Each finger of a robot's gripper swings on a pin between two plates. Two such pins are needed a year.

Distances are from the outer face of the rear plate:
- The rear plate is 4 mm thick and the front plate 3 mm; their outer faces are 65 mm apart. Both have 6 mm holes.
- The finger has a 6 mm bore, is 15 mm thick and is centred at 28 mm. Loose sleeves keep it there.
- The pin goes in from the front and must come out again to change a finger.
- Gripping puts about 110 N on it. If the fingers are blocked while they open, the stalled motor puts up to about 640 N on it.
- The finger swings about 50 degrees, slowly, in dry dust.

The blocked finger sets the size. With supports 61.5 mm apart and the finger 26 mm from one of them, 640 N, spread over the finger's 15 mm, bends the pin with about 8.4 N·m. At 5.94 mm diameter that is some 410 MPa. Cold-drawn free-cutting steel yields at about 440 in this size, so it holds with little to spare; ordinary gripping gives only 70 MPa.

A diameter of 5.94 mm turns freely in 6 mm holes after zinc plating. A head of 9 mm, 1.5 mm thick, stops it at the front plate. At the back a groove of 5 mm diameter and 0.75 mm width takes a standard snap-on clip, so the pin comes out once the clip is pulled off sideways.

From head to groove it measures 65.6 mm, which leaves 0.6 mm of end play over the plates. The groove lies outside them, where there is no bending. Turned from bar in one go.

The model, in CadQuery:

```python
"""Finger pin; z runs rearward from under the head, which lies on the front plate's outer face."""

import cadquery as cq

PLATE = 3
THICK = 4
BAR_X = 29
CHANNEL_X = BAR_X + THICK
CHANNEL_D = 58
FINGER_PIN = 6
LINK_PIN = 5


def lathed(profile):
    """The solid that a profile of (radius, z) sweeps about z."""
    return cq.Workplane("XZ").polyline(profile).close().revolve(360, (0, 0), (0, 1))


CHANNEL_FRONT = CHANNEL_X + CHANNEL_D
FINGER_GRIP = CHANNEL_FRONT + PLATE - BAR_X + 0.6
CLIPS = {LINK_PIN: (4, 9, 0.7), FINGER_PIN: (5, 11, 0.7)}  # DIN 6799: groove, outside, thickness
d = FINGER_PIN
grip = FINGER_GRIP

r, head, (groove, _, clip) = (d - 0.06) / 2, d / 2 + 1.5, CLIPS[d]
back, end = grip + clip + 0.05, grip + 3

result = lathed([(0, -1.5), (head, -1.5), (head, 0), (r, 0), (r, grip), (groove / 2, grip), (groove / 2, back), (r, back), (r, end - 0.4), (r - 0.4, end), (0, end)])
```
